Two small mirror motors steer a laser beam down through a lens. I need the mount that holds both, and that lets each motor be turned to its zero and then fixed.

Datum is the lens axis and the head's underside, x to the right, y to the rear. The beam arrives from the rear at x −15, height 33.7. The first mirror, on an upright shaft, sends it right; the second, on a shaft along y, sends it down the lens axis. Mirror faces stand 0.75 mm ahead of their shafts' centres.

The motors have a 22 mm barrel from 16 to 44 mm behind the mirror's middle, then a 30 mm shoulder. The first comes from above, mirror middle at height 33; the second from the front, mirror middle at y 0.

The head's floor is at height 8, with M4 screws from below at x −17 and 7, y −35. It can take 3 mm pins at x −25 and 15, y −32.5. A hood closes at height 95. 200 a year.

Two motors at right angles over one floor lead to an L: a leg for the front motor, and a top that reaches back for the upright one. It is milled from a single 6061 bar, and both seats are reamed in one jig, so the angle between them does not depend on assembly.

Each shaft must lie behind its mirror's face, so its seat is set 0.5 mm off the beam in both directions. The beam then meets both faces midway across their width, and the first one 0.7 mm above its middle.

Leg and top are 23 mm thick and 52 wide, and grip most of each barrel's 28 mm length. The outer faces stand 44 mm from the mirrors' middles, where the shoulders stop the motors.

Saw slits of 2 mm turn the seats into clamps, each drawn shut by one M4 screw. The lower clamp lies under the top, so a second slit frees its jaw, 5 mm thick over the bore. A 7.5 mm hole down through the top lets screw and key reach it.

Two pins in the leg's foot keep the mount's direction when it is refitted.

CAD program (CadQuery, mm):

```python
"""Galvo mount."""

import cadquery as cq

UP = (0, 0, 1)
DOWN = (0, 0, -1)
RIGHT = (1, 0, 0)
BACK = (0, 1, 0)
PITCH = {3: 0.5, 4: 0.7, 5: 0.8, 6: 1, 16: 1.5, 25: 1.5}
CLEARANCE = {3: 3.4, 4: 4.5, 5: 5.5, 6: 6.6}
COUNTERBORE = {3: 6, 4: 7.5, 5: 9.5, 6: 14}
DRILL_POINT = 0.3  # a 118 degree point, in diameters
LEAD_IN = 0.5
CLAMP_SLIT = 2


def drilled(d, point, way, depth):
    return cq.Workplane(cq.Plane(origin=point, normal=way)).circle(d / 2).extrude(depth)


def clear(size, point, way, depth):
    return drilled(CLEARANCE[size], point, way, depth)


def tapped(size, point, way, depth):
    pilot = drilled(size - PITCH[size], point, way, depth + 1.6 * PITCH[size])
    return drilled(size, point, way, depth).union(pilot)


def reamed(d, point, way, depth):
    lead_in = cq.Solid.makeCone(d / 2 + LEAD_IN, d / 2, LEAD_IN, cq.Vector(point), cq.Vector(way))
    return drilled(d, point, way, depth).union(lead_in)


def pin_seat(point, way):
    """Blind hole for a small dowel, reamed down to the drill's point."""
    depth = DOWEL_L - DOWEL_OUT + 0.5
    end = cq.Vector(point) + cq.Vector(way) * depth
    tip = cq.Solid.makeCone(PIN_PRESS / 2, 0, DRILL_POINT * PIN_PRESS, end, cq.Vector(way))
    return reamed(PIN_PRESS, point, way, depth).union(tip)


def both(half, middle=0):
    return middle - half, middle + half


DOWEL_L = 10
DOWEL_OUT = 4
PIN_PRESS = 2.98
BEAM_Z = 33
HEAD_FLOOR = 8
MIRROR_GAP = 15
GALVO_D = 22
GALVO_SHOULDER = 44
SHAFT_BACK, BEAM_LIFT = 0.5, 0.7  # each shaft lies behind its mirror's face, and the beam arrives 0.7 above the first mirror's middle
FIRST_X, FIRST_Y = -MIRROR_GAP - SHAFT_BACK, -SHAFT_BACK
SECOND_X, SECOND_Z = SHAFT_BACK, BEAM_Z + BEAM_LIFT + SHAFT_BACK
MOUNT_X, MOUNT_W, MOUNT_T, MOUNT_BACK, MOUNT_R = -5, 52, 23, 24, 6.5
MOUNT_TOP, MOUNT_LEG_Y, MOUNT_LEFT = BEAM_Z + GALVO_SHOULDER, MOUNT_T / 2 - GALVO_SHOULDER, MOUNT_X - MOUNT_W / 2
STRAP_TOP, STRAP_ROOT, GALVO_SCREW_AT = SECOND_Z + GALVO_D / 2 + 5, -9, 15.5  # the lower clamp has a jaw 5 thick
MOUNT_PINS = [pin_seat((x, MOUNT_LEG_Y, HEAD_FLOOR), UP) for x in both(20, MOUNT_X)]
MOUNT_TAPS = [tapped(4, (x, -35, HEAD_FLOOR), UP, 10) for x in both(12, MOUNT_X)]
GALVO_SEATS = [
    reamed(GALVO_D, (FIRST_X, FIRST_Y, MOUNT_TOP), DOWN, MOUNT_T),
    reamed(GALVO_D, (SECOND_X, -GALVO_SHOULDER, SECOND_Z), BACK, MOUNT_T),
]
GALVO_KEY_HOLE = drilled(COUNTERBORE[4], (GALVO_SCREW_AT, MOUNT_LEG_Y, MOUNT_TOP), DOWN, MOUNT_TOP - STRAP_TOP - CLAMP_SLIT)
GALVO_JAW_HOLES = [
    clear(4, (MOUNT_LEFT, GALVO_SCREW_AT, MOUNT_TOP - 9), RIGHT, FIRST_X - MOUNT_LEFT - CLAMP_SLIT / 2),
    clear(4, (GALVO_SCREW_AT, MOUNT_LEG_Y, STRAP_TOP), DOWN, STRAP_TOP - SECOND_Z - CLAMP_SLIT / 2),
]
GALVO_TAPS = [
    tapped(4, (FIRST_X + CLAMP_SLIT / 2, GALVO_SCREW_AT, MOUNT_TOP - 9), RIGHT, 10),
    tapped(4, (GALVO_SCREW_AT, MOUNT_LEG_Y, SECOND_Z - CLAMP_SLIT / 2), DOWN, 10),
]

crook = (MOUNT_T - GALVO_SHOULDER, MOUNT_TOP - MOUNT_T)
mount = (
    cq.Workplane("YZ", origin=(MOUNT_X, 0, 0))
    .polyline([
        (-GALVO_SHOULDER, HEAD_FLOOR),
        (crook[0], HEAD_FLOOR),
        crook,
        (MOUNT_BACK, crook[1]),
        (MOUNT_BACK, MOUNT_TOP),
        (-GALVO_SHOULDER, MOUNT_TOP),
    ])
    .close()
    .extrude(MOUNT_W / 2, both=True)
    .edges(cq.selectors.NearestToPointSelector((MOUNT_X, *crook)))
    .fillet(MOUNT_R)
)

mount = mount.cut(
    cq.Workplane(origin=(FIRST_X, MOUNT_BACK / 2, MOUNT_TOP - MOUNT_T / 2)).box(CLAMP_SLIT, MOUNT_BACK, MOUNT_T)
)
for x, z in [(SECOND_X, SECOND_Z), (STRAP_ROOT, STRAP_TOP + CLAMP_SLIT / 2)]:  # two cuts free the lower clamp's jaw
    mount = mount.cut(
        cq.Workplane(origin=(x, MOUNT_LEG_Y, z)).box(MOUNT_W, 2 * MOUNT_T, CLAMP_SLIT, centered=(False, True, True))
    )

for hole in [*GALVO_SEATS, GALVO_KEY_HOLE, *GALVO_JAW_HOLES, *GALVO_TAPS, *MOUNT_TAPS, *MOUNT_PINS]:
    mount = mount.cut(hole)

result = mount
```
